Six of these in each chest, 240 a year, carry the sides of sliding drawers, and most also hold down the drawer below when it tips forward; one design must serve left, right and every level. Taking the rear edge of the 18 mm cross rail in front as zero, the rear panel stands 398 mm behind it; the rail has a groove 6.5 mm high and 11 mm deep at mid-thickness, and the case side has a housing 7 mm deep and 18.2 mm high, level with the rail. The 14 mm drawer sides run with their outer faces either 0.75 or 50.75 mm in from the case side, a 6 mm dust board, glued only into the rail, ends at mid-thickness 63 mm in from it, and a laden drawer with a child on its front presses up from below with an estimated 400 N.

Drawers rub on both faces for decades, so this is beech, left bare and waxed. It is 18 mm thick, like the rail, so that a drawer passes from one to the other without a step.

Of its 75 mm width, 7 mm sit in the housing. The other 68 mm reach 3 mm past the inner face of the drawer side that runs furthest in. A tenon 10 mm long and 6.3 mm thick enters the rail's groove. Behind it the body is 395 mm long and stops 3 mm short of the rear panel.

The inner edge has a groove 6 mm deep and 6.5 mm high, in which the dust board can float. Groove and tenon both lie at mid-thickness, so the piece turns over to serve the other hand. The groove runs out through the tenon, which lets the cutter pass straight along.

The model, in FreeCAD:

```python
"""Runner."""

import FreeCAD as App
import Part
from FreeCAD import Vector

TOP_D = 602
REAR_Y = 286
FIT = 0.2
CASE_BACK_T = 18
PANEL_PLAY = 1
BACK_Y = REAR_Y - CASE_BACK_T
FRAME_T = 18
DIVIDER_Y = -130
RUNNER_W, RUNNER_END, STUB_T, STUB_L = 75, BACK_Y - 3, 6.5, 10  # runners and their tenons
DUST_IN = 5

tenon = Part.makeBox(
    RUNNER_W, 2 * STUB_L, STUB_T - FIT,
    Vector(-RUNNER_W / 2, -STUB_L, -(STUB_T - FIT) / 2),
)
groove = Part.makeBox(
    2 * (DUST_IN + PANEL_PLAY), 2 * TOP_D, STUB_T,
    Vector(-RUNNER_W / 2 - (DUST_IN + PANEL_PLAY), -TOP_D, -STUB_T / 2),
)

runner = Part.makeBox(
    RUNNER_W, RUNNER_END - DIVIDER_Y, FRAME_T,
    Vector(-RUNNER_W / 2, 0, -FRAME_T / 2),
)
runner = runner.fuse(tenon).cut(groove).removeSplitter()

result = runner
Part.show(result)
```
